Where a 120 mm mast tube meets a robot's deck, six screw heads and the tube's open lower edge are in plain view. Design a cover for them. It also has to keep a water jet from striking straight at the tube's end; the actual seal is elsewhere.

Measured from the deck: the tube starts at 1 mm. The screws are M6 button heads, 10.5 mm across and 3.3 mm high, centred at 10 mm and evenly spaced round the tube. The cover slides down from the mast's top before the cameras go on. It must come off for service without marking the tube's paint.

It carries no load. It lives in sun, rain and −30 to +40 °C. Quantity: 40 a year.

One closed ring covers everything and has no joint for water to enter. At this number I print it in PA12 and paint it, which needs no tool.

The top 8 mm is bored to 121.2 mm. That slides over the tube and leaves room for a thin bead of silicone, which peels off in service. Below 15 mm the bore opens to 129.2 mm. The screw heads reach 126.6 mm, so they clear by 1.3 mm all round, and the ring needs no clocking.

A top bore of 120.4 mm would be too tight. A PA12 print of this size can come out 0.3%, or 0.36 mm, small, and paint takes more than the 0.04 mm that would be left, so the ring could jam or scrape the tube. At 121.2 mm, such a print still leaves 0.84 mm for paint and silicone. The ring can then sit 0.6 mm off centre. In a lower bore of 127.6 mm, with 0.5 mm round the heads, it would strike them; at 129.2 mm they still clear by 0.7 mm.

It is 27 mm high, well past the heads. The outside runs from 143 mm at the deck to 124 mm at the top, with a rounded shoulder, so water runs off. It stands on the deck and shields the tube's end from a direct jet.

The model, in CadQuery:

```python
"""Mast collar. Hides the tube's screws and keeps the jet off its end; the seal is elsewhere."""

import cadquery as cq

MAST_R = 60

profile = [(64.6, 0), (71.5, 0), (69.5, 14), (MAST_R + 2, 27), (MAST_R + 0.6, 27), (MAST_R + 0.6, 19), (64.6, 15)]

outline = (
    cq.Sketch()
    .polygon([*profile, profile[0]])
    .vertices(cq.selectors.NearestToPointSelector((69.5, 14, 0)))
    .fillet(12)
)

result = cq.Workplane("XZ").placeSketch(outline).revolve(360, (0, 0, 0), (0, 1, 0))
```
